- Sits on each end of a servo motor's stator stack, keeps the winding off the steel and holds the coil ends in shape.
- Datum: the stack's end face and the shaft axis.
- Stack: 35 mm bore; nine teeth 6.5 mm wide; slots with 2.2 mm mouths, shoulders 18.9 mm from the axis and round floors reaching 30.3 mm.
- Slot films stand 2.5 mm out of the stack and need backing.
- Coils: 0.56 mm enamelled wire wound under tension, from 20 to 27.6 mm radius, building up 3 mm at the inside and 4.5 mm at the outside.
- Creepage from wire to steel: at least 2.5 mm.
- Room: a 34 mm rotor turns inside, a 66 mm bore lies outside, and a steel plate stands 11 mm from the stack.
- Varnished and baked with the winding; must not feed a flame.
- 24,000 a year.

Nine shaped teeth with walls call for moulding. PBT-GF30 V0 is stiff under wire tension, stands the varnish oven and is flame retardant.

The slots are cut through with the stack's own outline, so the films slide past and lean on the teeth. Each tooth rises 3.3 mm: 2.5 mm to back the film, then a 0.8 mm radius over which the wire bends without a sharp edge.

Coil ends reach 3.3 + 4.5 = 7.8 mm, so the outer wall and the fences at the tooth tips stand 8 mm high. That leaves 3 mm to the steel plate. Each fence spans 26° of its tooth's 40°, and the gaps between them let the needle through.

The 35.4 mm bore stays just behind the stack's, and the 63.6 mm outside clears the frame by 1.2 mm a side. Walls are 1.1 to 1.2 mm at the foot and lean 0.7° to 1° for release.

CAD program (build123d, mm):

```python
"""End insulator."""

import math
from build123d import *

SLOTS = 9
SLOT_ANGLE = 360 / SLOTS
STATOR_BORE, TOOTH_W, SLOT_MOUTH, SLOT_SHOULDER, SLOT_CENTRE = 35, 6.5, 2.2, 18.9, 25  # the last is the centre of the round floor
LINER_OVER = 2.5
CAP_H, CAP_BORE, CAP_D, CAP_WALL, FENCE_ANGLE = 8, 35.4, 63.6, 1.2, 26
CROWN_R = 0.8  # the insulator's teeth back the liner's overhang, and rise past it with this radius for the wire to bend over
CAP_T = LINER_OVER + CROWN_R


def tan(angle):
    return math.tan(math.radians(angle))


def polar(radius, angle):
    return radius * math.cos(math.radians(angle)), radius * math.sin(math.radians(angle))


def turned(point, angle):
    v = Vector(*point).rotate(Axis.Z, angle)
    return v.X, v.Y


def down(z):
    return Plane(origin=(0, 0, z), x_dir=(1, 0, 0), z_dir=(0, 0, -1))


def outline(corners, plane=Plane.XY):
    """A closed sketch through corners (u, v), or (u, v, radius) where a corner is rounded."""
    with BuildSketch(plane) as sketch:
        with BuildLine():
            Polyline(*[c[:2] for c in corners], close=True)
        make_face()
        for u, v, *radius in corners:
            if radius:
                fillet(sketch.vertices().sort_by_distance((u, v, 0))[0], radius[0])
    return sketch.sketch


def half_section(corners):
    """The sketch of a round piece, from corners (radius, z)."""
    return outline(corners, Plane.XZ)


def floor_edges(builder, z, within=math.inf):
    """The edges that lie level at this height, within a radius of the axis."""
    ends = lambda e: (e @ 0, e @ 0.5, e @ 1)
    return [e for e in builder.edges() if all(abs(p.Z - z) < 0.01 and math.hypot(p.X, p.Y) < within for p in ends(e))]


def along_tooth(depth, across):
    """The place on a tooth's side, this far across from its middle, that lies at depth along the slot's middle line."""
    half = math.radians(SLOT_ANGLE / 2)
    return (depth - across * math.sin(half)) / math.cos(half)


SLOT_TANGENT, SLOT_R = polar(SLOT_CENTRE, SLOT_ANGLE / 2)[0], polar(SLOT_CENTRE, SLOT_ANGLE / 2)[1] - TOOTH_W / 2


def slot_side(along, inset=0):
    """A point on the side of a slot that lies about +x. A tooth stands half a slot pitch to each side."""
    return turned((along, -TOOTH_W / 2 - inset), SLOT_ANGLE / 2)


def slot_corner(inset=0):
    """Where a slot's side meets the back of the tooth's tip."""
    return slot_side(along_tooth(SLOT_SHOULDER + inset, TOOTH_W / 2 + inset), inset)


def pear(front, inset=0):
    """A slot with straight sides and a round floor; front lists the corners of one half, from the mouth to the side."""
    half = [*front, slot_side(SLOT_TANGENT, inset)]
    other = [(x, -y) for x, y in half[::-1]]
    with BuildSketch() as sketch:
        with BuildLine():
            Polyline(*half[::-1], *other[::-1])
            ThreePointArc(other[0], (SLOT_CENTRE + SLOT_R - inset, 0), half[-1])
        make_face()
    return sketch.sketch


def shouldered_slot(mouth, corner_r, inset=0):
    """A slot with its two shoulders, and the mouth between them."""
    corner = slot_corner(inset)
    with BuildSketch() as slot:
        add(pear([(STATOR_BORE / 2 - 1, mouth / 2), (corner[0], mouth / 2), corner], inset))
        fillet([v for v in slot.vertices() if abs(abs(v.Y) - corner[1]) < 0.01], corner_r)
    return slot.sketch


def open_slot(inset=0):
    """A slot whose sides run straight on into the bore."""
    return pear([slot_side(STATOR_BORE / 2 - 2, inset)], inset)


def all_slots(slot):
    with BuildSketch() as sketch:
        with PolarLocations(0, SLOTS, SLOT_ANGLE / 2):
            add(slot)
    return sketch.sketch


def slots():
    return all_slots(shouldered_slot(SLOT_MOUTH, 0.3))


def insulator_crown():
    """The insulator's teeth and yoke, rounded where the wire bends over them."""
    inner, outer = CAP_BORE / 2 + CAP_WALL / 2, CAP_D / 2 - CAP_WALL / 3
    with BuildPart() as crown:
        with BuildSketch():
            Circle(outer)
            Circle(inner, mode=Mode.SUBTRACT)
            add(all_slots(open_slot()), mode=Mode.SUBTRACT)
        extrude(amount=CAP_T)
        fillet([e for e in floor_edges(crown, CAP_T, outer - 0.1) if math.hypot((e @ 0.5).X, (e @ 0.5).Y) > inner + 0.1], CROWN_R)
    return crown.part


inner, foot, outer, lean = CAP_BORE / 2, CAP_BORE / 2 + CAP_WALL - 0.1, CAP_D / 2, CAP_H * tan(0.7)
with BuildPart() as cap:
    # a fence at each tooth tip, and a wall round the outside, keep the coil ends in place
    revolve(half_section([(inner, 0), (outer, 0), (outer - lean, CAP_H), (outer - CAP_WALL + lean, CAP_H), (outer - CAP_WALL, LINER_OVER),
                          (foot, LINER_OVER), (foot - lean, CAP_H), (inner + lean, CAP_H)]), Axis.Z)
    with BuildSketch(down(CAP_H)):
        with PolarLocations(inner, SLOTS, SLOT_ANGLE / 2):
            Rectangle(6, 2 * inner * tan((SLOT_ANGLE - FENCE_ANGLE) / 2))
    extrude(amount=CAP_H - LINER_OVER, taper=1, mode=Mode.SUBTRACT)
    extrude(slots(), CAP_H, mode=Mode.SUBTRACT)
    add(insulator_crown())

result = cap.part
```
